The front of a toy gearmotor has to close the case, carry the output and fix the motor to a wall that also guides the output; 30,000 are needed a year. Measure back from the front face, on the output's axis. The wall's three pins, 4.95 mm across, stand 8 mm from the axis, a quarter turn apart, with pitch errors of 0.14 mm. Their collars, 5.9 mm across, enter the nose by 0.75 mm, and their springy barbs, 5.5 mm across, lie from 7.05 mm to 7.8 mm and hold it on. The output journal tapers from 7.2 mm to 7.0 mm at the front, and a 15.2 mm disc behind it begins at 8.15 mm. A ring gear, 21.2 mm across at its mouth, begins at 10.2 mm and must be seated and centred. The case is a tube from 8.6 mm on, 31.8 mm across with flats 23.8 mm apart and a 1 mm wall. Two windows in its round sides, 5.4 mm wide, begin at 14.35 mm. A stall gives 0.15 N m. No screws.

The output also runs in a bearing of the wall, so the nose must not fight it. The pins therefore stand in radial slots, 0.3 mm longer than wide. Together they centre the nose and still take up pitch errors. A radial slot passes only a force across it, so at stall the two opposite pins carry the torque as a couple, 0.15 / 0.016 = 9.4 N each, little for ABS. The third pin only centres.

The nose is 8.6 mm long and follows the case's outline. Its bore is a bearing 8 mm long, tapered like the journal with 0.1 mm of clearance all round. A 0.6 mm recess behind it gives the disc room to turn.

Four jaws reach back over the ring gear's rim, centre it and stop it at 10.2 mm. Two tabs, 5 mm wide and 1.1 mm thick, snap into the case's windows with 0.7 mm barbs.

It is injection moulded, parted at its rear face, with two side cores for the barbs. Pockets from the front thin the thick places, so that they don't sink.

The model, in build123d:

```python
"""Motor nose."""

from math import radians, tan
from build123d import *

U = 8  # hole grid
THICK = 7.8  # an element along its holes
HOLE = 4.89  # pin hole: its mean size, since it has draft
CBORE, CBORE_DEEP = 6.2, 0.8
HOLE_STRETCH = 0.3  # of a pin hole that is a slot: it takes up the 0.14 each way by which two mouldings' pitches differ
LEAD_IN = 0.3
DRAFT = 0.6
MOTOR_WIDE = 23.8
MOTOR_HIGH = 31.8
NOSE_LONG = 8.6
OUTPUT = 7.2
PLANET_WIDE = 2.8
CARRIER_R = 7.6
STAGE_2 = -13.1  # rear face of the second planets
RING_OUT = 21.4
RING_FRONT = STAGE_2 + PLANET_WIDE + 0.1
TAB_WIDE, TAB_THICK, TAB_LONG, BARB_LONG = 5, 1.1, 6, 2
NOSE_TABS = (-NOSE_LONG, -1, 14.5)
DOWN = (Align.CENTER, Align.CENTER, Align.MAX)


def turned(*points):
    """A solid of revolution about z, from (r, z) corners."""
    with BuildPart() as solid:
        with BuildSketch(Plane.XZ):
            Polygon(*points, align=None)
        revolve(axis=Axis.Z)
    return solid.part


def pin_slot():
    """A pin hole that is drawn out along x. It grips a pin only across, where the pin's barbs and springy halves lie."""
    floor = THICK / 2 - CBORE_DEEP
    with BuildPart() as slot:
        with BuildSketch():
            SlotCenterToCenter(HOLE_STRETCH, HOLE - floor * tan(radians(DRAFT)))
        extrude(amount=floor, both=True, taper=-DRAFT)
        for way in (1, -1):
            add(turned((0, way * floor), (CBORE / 2, way * floor), (CBORE / 2 + 0.03, way * (THICK / 2 + 1)), (0, way * (THICK / 2 + 1))))
    return slot.part


def motor_section(inset=0.0):
    """A circle with two flats, so much inside the case's outline at its mouth."""
    with BuildSketch() as section:
        Circle(MOTOR_HIGH / 2 - inset)
        Rectangle(MOTOR_WIDE - 2 * inset, MOTOR_HIGH + 1, mode=Mode.INTERSECT)
        fillet([v for v in section.vertices() if abs(v.Y) > 1 and abs(v.X) > 1], 4 - inset)
    return section.sketch


def tabs(root, way, outer):
    """Two barbed tabs that reach into the case from one of its ends."""
    catch = root + way * TAB_LONG
    with BuildPart() as part:
        with BuildSketch(Plane.YZ):
            for s in (1, -1):
                Polygon(*[(s * y, z) for y, z in ((outer - TAB_THICK - 0.1, root), (outer - TAB_THICK, catch + way * BARB_LONG), (outer - 0.2, catch + way * BARB_LONG),
                                                  (outer + 0.7, catch + way * 0.4), (outer + 0.7, catch), (outer, catch), (outer + 0.1, root))][::-s * way], align=None)
        extrude(amount=TAB_WIDE / 2, both=True)
    return part.part


with BuildPart() as nose:
    extrude(Pos(0, 0, -NOSE_LONG) * motor_section(), NOSE_LONG, taper=DRAFT)
    chamfer(nose.edges().group_by(Axis.Z)[-1], LEAD_IN)
    with Locations((0, 0, -U)):
        Cylinder(CARRIER_R + 1, 1, align=DOWN, mode=Mode.SUBTRACT)  # room for the output carrier
    with BuildPart():  # four jaws seat and centre the ring gear
        r = RING_OUT / 2
        add(turned((r - 0.8, -NOSE_LONG), (r + 1.3, -NOSE_LONG), (r + 1.2, RING_FRONT - 1), (r + LEAD_IN, RING_FRONT - 1), (r - 0.05, RING_FRONT - 0.5), (r - 0.05, RING_FRONT), (r - 0.7, RING_FRONT)))
        with BuildSketch():
            for turn in (45, -45):
                Rectangle(MOTOR_HIGH, 3, rotation=turn)
        extrude(amount=-2 * U, mode=Mode.INTERSECT)
    add(turned((0, -U), (OUTPUT / 2 + 0.1, -U), (OUTPUT / 2, 0), (0, 0)), mode=Mode.SUBTRACT)  # the output's bearing
    with Locations((0, 0, -THICK / 2)), PolarLocations(U, 4):  # three pins in these radial slots centre the output on its bearing in the wall
        add(pin_slot(), mode=Mode.SUBTRACT)
    with BuildSketch():  # cored from the front
        with GridLocations(14.6, 14.6, 2, 2):
            Circle(2.9)
        with GridLocations(0, 26.4, 1, 2):
            SlotOverall(8, 2)
    extrude(amount=1.5 - U, taper=1, mode=Mode.SUBTRACT)
    add(tabs(*NOSE_TABS))

result = nose.part
```
